The scribing table of a solar cell machine runs on this bed, 120 a year, which keeps a guide rail and a ball screw in line and bears a 100 N hand push on the table, 130 mm above its seat. With x from the drive housing's inner face toward the motor, y across and z from the worktop, the seat is at z -2.5, with M5 threads at x -412, -257, -102, 53, y ±37, and 5 mm dowels at x -382 and 23, y 37. It carries a 15 mm wide, 400 mm long rail at z 10, centred on x -208, with M3 screws every 40 mm; 47.9 mm wide blocks at z 11, from x 0 to 68 and -434 to -418, with M5 threads at x 10, 54, -426, y ±16; and, on one side at z 30, three sensors and three lead clips. The slider is 48 mm wide above z 26, and spreads to 82 mm from z 52.

Rail, bearing blocks and seat all need one straight reference, and the section is the same from end to end. I extrude a 6063 channel and saw it to 502 mm. Milled from an 88 x 53.5 mm bar, two thirds of the metal would become chips.

Only faces that align something are milled, among them the underside, the rail's seat with a shoulder that the rail lies against, and two edges 48 mm apart that centre the blocks with 0.1 mm of play. That puts the screw's bearings in line with the rail without adjustment.

The 5 mm walls stand 50 mm apart, 1 mm clear of the slider on each side, and end at z 51, 1 mm under its wings. The 88 mm foot puts the hold-down screws outside the walls, where a key reaches them. A 100 N push on the table pulls its far row of four screws with 100 x 130 / 81 = 160 N. The blocks are screwed from below, with sunk heads. One dowel sits in a hole and the other in a slot, so their spacing needn't be exact.

CAD program (CadQuery, mm):

```python
"""Y body."""

import cadquery as cq

SIDES = (1, -1)
CLEAR = {3: 3.4, 4: 4.5, 5: 5.5, 6: 6.6, 8: 9}
COUNTERBORE = {3: 6, 4: 8, 5: 10, 6: 11, 8: 15}
LEAD_IN = 0.5  # chamfer at the mouth of a seat
DOWEL_D = 5
DOWEL_ROOM = 7
DOWEL_SLOT = 8
REAM_STOCK, REAM_ROOM = 0.2, 1  # the drill is so much smaller than the reamer, and goes so much deeper
WORKTOP_T = 2
BASE_SEAT = 0.5
SUNK = WORKTOP_T + BASE_SEAT
STAGE_FLOOR, STAGE_WALL = 11, 5
REGISTER_W, REGISTER_TOP, RAIL_SEAT = 1, 15, 16  # milled edges that set the end blocks and rails in line
RAIL_L = 400
RAIL_W = 15
RAIL_PITCH = 40
RAIL_X = -208
RAIL_Z = 10
NUT_FLANGE_T = 10
CAP_T = 6
BUFFER_PROUD = 6
SLIDER_L = 110
END_IN = 16
HOUSING_SCREWS = (10, 54)
BLOCK_SCREW_Y = 16
BLOCK_SCREW_SEAT = 5.5
SENSOR_Z = 30
SENSOR_HOLES = 19
SENSOR_PAST = 12
HOME_STEP = 28
Y_CLIPS = (-285, -200, -115)
Y_CLIP_Z = 30
SLIDER_END = -(CAP_T + BUFFER_PROUD + SLIDER_L / 2)  # the slider's middle, on the buffer at the motor's end

WIDTH, WALL_H, TRAVEL, BODY_END = 60, 51, 280, 68
INNER = WIDTH / 2 - STAGE_WALL
REGISTER = INNER - REGISTER_W
FAR = SLIDER_END - TRAVEL - SLIDER_L / 2 - NUT_FLANGE_T - BUFFER_PROUD  # the inner face of the end block
BODY_START = FAR - END_IN
BODY_L = BODY_END - BODY_START
# Far limit, home, near limit.
SENSORS = (SLIDER_END - TRAVEL - SENSOR_PAST, SLIDER_END + SENSOR_PAST - HOME_STEP, SLIDER_END + SENSOR_PAST)

Y_ORIGIN, Y_FOOT_W, Y_FOOT_HOLES, Y_FOOT_Y = 157, 88, 74, (-255, -100, 55, 210)
Y_DOWELS = [(-Y_FOOT_HOLES / 2, y) for y in (180, -225)]  # in a hole and a slot
Y_FOOT_POINTS = [(s * Y_FOOT_HOLES / 2, y) for y in Y_FOOT_Y for s in SIDES]


def on_y_body(points):
    return [(y - Y_ORIGIN, -x) for x, y in points]


def block(y0, y1, z0, z1):
    """A bar over the whole length of the body."""
    return cq.Workplane("XY", origin=(BODY_START, y0, z0)).box(BODY_L, y1 - y0, z1 - z0, centered=False)


def holes(points, d, depth):
    """Bores from the underside."""
    return cq.Workplane("XY", origin=(0, 0, -SUNK)).pushPoints(points).circle(d / 2).extrude(depth)


rail_count = RAIL_L // RAIL_PITCH
rail_holes = [(RAIL_X + (k - (rail_count - 1) / 2) * RAIL_PITCH, 0) for k in range(rail_count)]
block_holes = [(x, s * BLOCK_SCREW_Y) for x in (*HOUSING_SCREWS, FAR - END_IN / 2) for s in SIDES]
sensor_holes = [(x + s * SENSOR_HOLES / 2, SENSOR_Z) for x in SENSORS for s in SIDES]
clip_holes = [(x, Y_CLIP_Z) for x in Y_CLIPS]
hole, slotted = on_y_body(Y_DOWELS)

# The channel with its milled register and rail seat
body = (
    block(-Y_FOOT_W / 2, Y_FOOT_W / 2, -SUNK, STAGE_FLOOR)
    .union(block(-WIDTH / 2, WIDTH / 2, -SUNK, WALL_H))
    .cut(block(-INNER, INNER, REGISTER_TOP, WALL_H))
    .cut(block(-REGISTER, REGISTER, STAGE_FLOOR, REGISTER_TOP))
    # the rail lies against the -y shoulder of its seat
    .cut(block(-RAIL_W / 2, -RAIL_W / 2 + RAIL_SEAT, RAIL_Z, STAGE_FLOOR))
)

# Screw holes in the floor
body = (
    body.cut(holes(rail_holes, 3, RAIL_Z + SUNK))
    .cut(holes(block_holes, CLEAR[5], STAGE_FLOOR + SUNK))
    .cut(holes(block_holes, COUNTERBORE[5], BLOCK_SCREW_SEAT + SUNK))
    .cut(holes(on_y_body(Y_FOOT_POINTS), CLEAR[5], STAGE_FLOOR + SUNK))
)

# Sensor and clip holes through the +y wall
wall = cq.Workplane("XZ", origin=(0, WIDTH / 2, 0))
body = body.cut(wall.pushPoints(sensor_holes).circle(3 / 2).extrude(STAGE_WALL))
body = body.cut(wall.pushPoints(clip_holes).circle(4 / 2).extrude(STAGE_WALL))

# Dowel hole, reamed from below, with room for the chips
ream_r = DOWEL_D / 2
drill_r = (DOWEL_D - REAM_STOCK) / 2
dowel_hole = (
    cq.Workplane("XZ", origin=(*hole, -SUNK))
    .polyline([
        (0, 0),
        (ream_r + LEAD_IN, 0),
        (ream_r, LEAD_IN),
        (ream_r, DOWEL_ROOM),
        (drill_r, DOWEL_ROOM),
        (drill_r, DOWEL_ROOM + REAM_ROOM),
        (0, DOWEL_ROOM + REAM_ROOM),
    ])
    .close()
    .revolve(360, (0, 0, 0), (0, 1, 0))
)
dowel_slot = cq.Workplane("XY", origin=(*slotted, -SUNK)).slot2D(DOWEL_SLOT, DOWEL_D).extrude(DOWEL_ROOM)

result = body.cut(dowel_hole).cut(dowel_slot)
```
